Fitters of different heights use the same control console, so it slides up and down a flat rail and is clamped by hand. This piece is the slider between the two. Datum: rail's outer face; y along the rail from the slider's middle.

- Rail: 70 mm wide, 4.76 mm thick, aluminium. It stands 1 mm off a square tube 50.8 mm wide.
- End screws on the rail stop the slider 401 mm either side of the rail's middle. Travel wanted: at least 550 mm.
- Console and handlebar: M6 screws at (±30, 70) and (±30, −10). The handlebar lies across the rail, 540 mm long, with its middle 45 mm above the rail's outer face.
- Clamp: bought lever with an M8 stud, 25 mm long, that presses on the rail. The console covers everything above y = −35.
- The fitter steers the machine by the handlebar, with pushes and pulls of up to 300 N.
- Indoors, bare hands. Twelve a year.

A slider that hooks round the rail's edges needs no wheels and can't be pulled off. The carriage is a block 100 × 190 × 24 mm with a T-slot along it: 70.4 mm wide for the rail, then a 56 mm mouth that clears the tube by 2.6 mm a side. The lips reach 7 mm under each edge of the rail and are 6 mm thick, far more than 300 N asks. Play is 0.2 mm.

A length of 190 mm leaves 2 × (401 − 95) = 612 mm of travel. Pulled along the rail at one end of the handlebar, the slider jams once friction passes 190 / (2 × (270 + 45)) = 0.30. Dry aluminium can pass that, so the rail must be waxed, which brings friction down to about 0.2.

Above the rail the block is 13 mm thick, for four M6 threads and the M8 clamp. The clamp sits at y = −70, clear of the console. Screwed in, it pushes the rail against the lips and takes out the play. It must also hold 300 N along the waxed rail. Stud and lips both grip, so even at a friction of 0.1 that takes 300 / (2 × 0.1) = 1500 N, or about 0.2 × 8 × 1500 = 2400 Nmm on the lever: 2.4 Nm, easy by hand.

For twelve a year it is milled from 6061 plate, tumbled for bare hands and anodised black.

CAD program (CadQuery, mm):

```python
"""Carriage."""

import cadquery as cq

T5 = 4.76
GUIDE_W = 70
CARRIAGE = (100, 190, 13)
CARRIAGE_MOUTH = 56
CARRIAGE_LIP = 11
CARRIAGE_PLAY = 0.2
CARRIAGE_CLAMP = -70
CONSOLE_UP = 30
BAR_AT = (40, 32)
BAR_SCREWS, CONSOLE_SCREWS = [(-30, BAR_AT[0]), (30, BAR_AT[0])], [(-30, -40), (30, -40)]


def block(size, z=0):
    return cq.Workplane("XY", origin=(0, 0, z)).box(*size, centered=(True, True, False))


def make_carriage():
    """z = 0 on the rail's face."""
    width, length, back = CARRIAGE
    return (
        block((width, length, back + CARRIAGE_LIP), z=-CARRIAGE_LIP)
        .cut(block((GUIDE_W + 2 * CARRIAGE_PLAY, length, T5 + CARRIAGE_PLAY), z=-T5 - CARRIAGE_PLAY / 2))
        .cut(block((CARRIAGE_MOUTH, length, CARRIAGE_LIP), z=-CARRIAGE_LIP))
        .copyWorkplane(cq.Workplane("XY", origin=(0, CONSOLE_UP, back)))
        .pushPoints(BAR_SCREWS + CONSOLE_SCREWS)
        .hole(6, back)
        .copyWorkplane(cq.Workplane("XY", origin=(0, 0, back)))
        .pushPoints([(0, CARRIAGE_CLAMP)])
        .hole(8)
    )


result = make_carriage()
```
